- Carries the spindle, circuit board and cover of a motor's encoder, and comes off the motor as one unit. 20,000 a year.
- Datum: the seat on the motor's rear bracket, on the shaft axis; "out" is away from the motor.
- Bracket: 42 mm bore, 6.5 mm deep; a seat 80 mm square, relieved within 70 mm diameter; four M4 threads on a 91 mm circle, on the diagonals.
- Spindle: two 8 x 16 x 5 mm bearings with a 0.2 mm shim between, from 4.5 to 14.7 mm out. It must run true to the bracket's bore.
- Coupling: 28 mm in diameter, turning from 3.5 mm out to 8.5 mm into the motor.
- Board: 60 mm in diameter, its inner face 22.7 mm out, with three M3 screws on a 50 mm circle.
- Cover: 72 mm inside, removable without loosening this part.
- Both joints keep out water jets.

One piece sets the spindle true to the motor and the board at its distance from the spindle. It is die cast in A380, because posts, hub and recess would cost much milling at 20,000 a year.

The 42 mm pilot and the 16 mm bearing bore are turned in one chucking, so they share an axis. A lip of 13.5 mm bore stops the bearings. The hub round them is 24 mm outside. On the motor side a 33 mm recess gives the coupling room to turn.

Three posts of 7 mm stand out to 22.7 mm, faced to one height, with blind M3 threads for the board.

A 5 mm flange lies on the bracket. Its four 4.5 mm holes are shared: two screws hold the base, and the other two pass through from the cover, which can then come off alone. The pilot has a groove for a 1.5 mm O-ring, and the 71.65 mm spigot under the cover one for a 2 mm O-ring.

The part in FreeCAD (millimetres):

```python
"""Encoder base. z = 0 is its seat on the rear bracket, and z points into the motor, so distances out are negative."""

import FreeCAD as App
import Part
from FreeCAD import Vector
from math import atan2, cos, degrees, radians, sin, sqrt, tan

LENGTH = 138.5  # flange face to the back of the encoder
FLANGE_T = 18
FRAME_L = 75.5
REAR_T = 9.5
STOCK = 0.6
CORE_DRAFT = 3
RIB = 3
CAST_R = 1
FIT = 0.01
GLANDS = {2: (2.65, 1.55), 1.5: (2, 1.15)}  # O-ring cord: groove width and depth
GLAND_LAND = 1.5
LEAD_IN = 0.5
ENCODER_BEARING = (8, 16, 5)
REAR_SEAT = 4
SPRING_H = 2
REAR_FLOOR = 4
SMALL_BOND = 0.02
HUB_T = 3
HUB_BOSS = (11.5, 1)
SLIDER_T = 4
SLIDER_FLOAT = 0.5
PAD = 80
PAD_CORNERS_D = 103
PAD_H = 1
ENCODER_CIRCLE = 91
ENCODER_PILOT_D = 42
ENCODER_SPIGOT_L = 6
BASE_T, ROOM_D, BASE_HUB_D, BASE_LIP, COVER_SEAT_D, BASE_RIM_D = 5, 33, 24, (13.5, 1.5), 72, 63
POST_CIRCLE, POST_ANGLES, POST_D, POST_THREAD = 50, (60, 180, 300), 7, 7.5  # M3
SPINDLE_NECK = (10.5, 2.2)
SPINDLE_FLANGE = (22, 2)
DISC = (11.6, 26, 1)
SENSOR_GAP = 2.8
COVER_PLAY = 0.35
CLEARANCE = {3: 3.4, 4: 4.5, 5: 5.5, 8: 9}
TAP_DRILL = {3: 2.5, 4: 3.3, 5: 4.2, 8: 6.8}
PITCH = {3: 0.5, 4: 0.7, 5: 0.8, 8: 1.25}
SHIM = (8.1, 10, 0.2)
FRAME_TOP = LENGTH - FLANGE_T
FRAME_Z = FRAME_TOP - FRAME_L
REAR_BEARING_Z = FRAME_Z - REAR_SEAT + SPRING_H
PAD_Z = FRAME_Z - REAR_T - PAD_H
HUB_L = HUB_T + HUB_BOSS[1]
SLIDER_Z = REAR_BEARING_Z - HUB_L - SLIDER_FLOAT - SLIDER_T
SPINDLE_HUB_Z = SLIDER_Z - SLIDER_FLOAT - HUB_L
SPINDLE_Z = SPINDLE_HUB_Z - 2 * ENCODER_BEARING[2] - SHIM[2]
DISC_Z = SPINDLE_Z - SPINDLE_NECK[1] - SPINDLE_FLANGE[1] - DISC[2]
BOARD_TOP = DISC_Z - SENSOR_GAP
AXIS_Z = (Vector(0, 0, 0), Vector(0, 0, 1))


def polar(r, angle):
    return r * cos(radians(angle)), r * sin(radians(angle))


def circle_of(d, count, start):
    return [polar(d / 2, start + k * 360 / count) for k in range(count)]


def lean(depth, angle):
    return depth * tan(radians(angle))


ENCODER_SCREWS = circle_of(ENCODER_CIRCLE, 4, 45)
POSTS = [polar(POST_CIRCLE / 2, a) for a in POST_ANGLES]


def half_section(points, rounds=None):
    """A face in the XZ plane through (radius, height) points; rounds: {index of a corner: radius}. The last corner stays sharp."""
    rounds = rounds or {}
    corners = [Vector(x, 0, z) for x, z in points]
    edges, last = [], corners[-1]
    for k, corner in enumerate(corners):
        if k in rounds:
            r = rounds[k]
            back = (corners[k - 1] - corner).normalize()
            ahead = (corners[(k + 1) % len(corners)] - corner).normalize()
            half = back.getAngle(ahead) / 2
            start, end = corner + back * (r / tan(half)), corner + ahead * (r / tan(half))
            middle = corner + (back + ahead).normalize() * (r / sin(half) - r)
            edges.append(Part.LineSegment(last, start).toShape())
            edges.append(Part.Arc(start, middle, end).toShape())
            last = end
        else:
            edges.append(Part.LineSegment(last, corner).toShape())
            last = corner
    return Part.Face(Part.Wire(edges))


def clipped_square(side, corners_d, z, r=2):
    """The outline of a square with its corners cut by a circle, and the edges between them rounded."""
    x, big = side / 2 - r, corners_d / 2
    y = sqrt((big - r) ** 2 - x ** 2)
    a = degrees(atan2(y, x))
    dx, dy = polar(r, a / 2)
    quarter = [(side / 2, -y), (side / 2, y), (x + dx, y + dy), polar(big, a), polar(big, 45), polar(big, 90 - a),
               (y + dy, x + dx), (y, side / 2)]
    edges = []
    for k in range(4):
        turn = App.Rotation(Vector(0, 0, 1), 90 * k)
        p = [turn.multVec(Vector(px, py, z)) for px, py in quarter]
        edges += [Part.LineSegment(p[0], p[1]), Part.Arc(p[1], p[2], p[3]), Part.Arc(p[3], p[4], p[5]), Part.Arc(p[5], p[6], p[7])]
    return Part.Wire([e.toShape() for e in edges])


def spigot(d, z, length, cord, play=FIT, land=GLAND_LAND, edge=LEAD_IN):
    """The outline of a spigot with its O-ring groove, from its root at z to its chamfered end; length has the sign of its way."""
    r, way, (width, depth) = (d - play) / 2, 1 if length > 0 else -1, GLANDS[cord]
    a, b = z + way * land, z + way * (land + width)
    return [(r, z), (r, a), (d / 2 - depth, a), (d / 2 - depth, b), (r, b), (r, z + length - way * edge), (r - edge, z + length)]


def tapped_hole(d, thread, run_out):
    """Half section of a blind tapped hole that goes down from z = 0, with its drilled run-out and point."""
    r, deep = TAP_DRILL[d] / 2, thread + run_out
    return half_section([(0, 0), (d / 2, 0), (d / 2, -thread), (r, -thread), (r, -deep), (0, -deep - r / tan(radians(59)))])


def blind_thread(d, thread, run_out=None):
    return tapped_hole(d, thread, run_out or 2 * PITCH[d]).revolve(*AXIS_Z, 360)


BASE_SEAT, BASE_ROOM, POST_END = SPINDLE_Z - PAD_Z, SPINDLE_HUB_Z - PAD_Z, BOARD_TOP - PAD_Z
BASE_HUB_END = BASE_SEAT - BASE_LIP[1]
BASE_PILOT = spigot(ENCODER_PILOT_D, 0, ENCODER_SPIGOT_L + 0.5, 1.5)
BASE_SPIGOT = spigot(COVER_SEAT_D, -BASE_T, -ENCODER_SPIGOT_L, 2, COVER_PLAY)
BASE_BORE_R = (ENCODER_BEARING[1] + SMALL_BOND) / 2
BASE_BORE = [(BASE_BORE_R + LEAD_IN, BASE_ROOM), (BASE_BORE_R, BASE_ROOM - LEAD_IN), (BASE_BORE_R, BASE_SEAT), (BASE_LIP[0] / 2, BASE_SEAT)]


def base_casting():
    """As it leaves the die, which parts at the face toward the motor."""
    top, rim, hub = BASE_PILOT[-1][1] + STOCK, BASE_SPIGOT[-1][1] - STOCK, ENCODER_BEARING[1] / 2 - STOCK
    slope, floor = lean(ENCODER_SPIGOT_L, 4), -BASE_T - STOCK
    inset = lean(BASE_T + 2 * STOCK, 2)
    pad = Part.makeLoft([clipped_square(PAD - 2 * inset, PAD_CORNERS_D - 2 * inset, floor, 2 - inset),
                         clipped_square(PAD, PAD_CORNERS_D, STOCK)], True, True)
    pilot = Part.makeCone(ENCODER_PILOT_D / 2 + STOCK + lean(top, CORE_DRAFT), ENCODER_PILOT_D / 2 + STOCK, top)
    body = half_section([(0, -BASE_T), (COVER_SEAT_D / 2 + STOCK + slope, -BASE_T), (COVER_SEAT_D / 2 + STOCK, rim), (BASE_RIM_D / 2 + slope, rim), (BASE_RIM_D / 2 - slope, floor),
                         (ROOM_D / 2 + RIB, floor), (ROOM_D / 2 + RIB - 2, BASE_ROOM - REAR_FLOOR), (BASE_HUB_D / 2, BASE_ROOM - REAR_FLOOR), (BASE_HUB_D / 2 - slope, BASE_HUB_END),
                         (0, BASE_HUB_END)], dict.fromkeys((4, 5, 7), CAST_R)).revolve(*AXIS_Z, 360)
    posts = [Part.makeCone(POST_D / 2, POST_D / 2 + lean(-BASE_T - POST_END, 2), -BASE_T - POST_END + STOCK, Vector(x, y, POST_END - STOCK))
             for x, y in POSTS]
    room = half_section([(0, top), (ROOM_D / 2, top), (ROOM_D / 2 - lean(top - BASE_ROOM, 4), BASE_ROOM), (hub, BASE_ROOM), (hub - lean(10, 3), BASE_SEAT + STOCK),
                         (BASE_LIP[0] / 2 - STOCK, BASE_SEAT + STOCK), (BASE_LIP[0] / 2 - STOCK - 0.2, BASE_HUB_END), (0, BASE_HUB_END)], {2: 1}).revolve(*AXIS_Z, 360)
    return pad.multiFuse([pilot, body, *posts]).removeSplitter().cut(room)


out, top, inside = PAD_CORNERS_D / 2 + 5, BASE_PILOT[-1][1], BASE_RIM_D / 2 - 1
turned = [(BASE_BORE[0][0], top), *BASE_PILOT[::-1], (out, 0), (out, -BASE_T), *BASE_SPIGOT, (inside, BASE_SPIGOT[-1][1]), (inside, POST_END),
          (BASE_LIP[0] / 2, POST_END), *BASE_BORE[::-1]]
base = base_casting().common(half_section(turned).revolve(*AXIS_Z, 360))
for x, y in ENCODER_SCREWS:
    base = base.cut(Part.makeCylinder(CLEARANCE[4] / 2, BASE_T + 2, Vector(x, y, -BASE_T - 1)))
thread = blind_thread(3, POST_THREAD).rotated(Vector(0, 0, 0), Vector(1, 0, 0), 180)
for x, y in POSTS:
    base = base.cut(thread.translated(Vector(x, y, POST_END)))

result = base.removeSplitter()
Part.show(result)
```
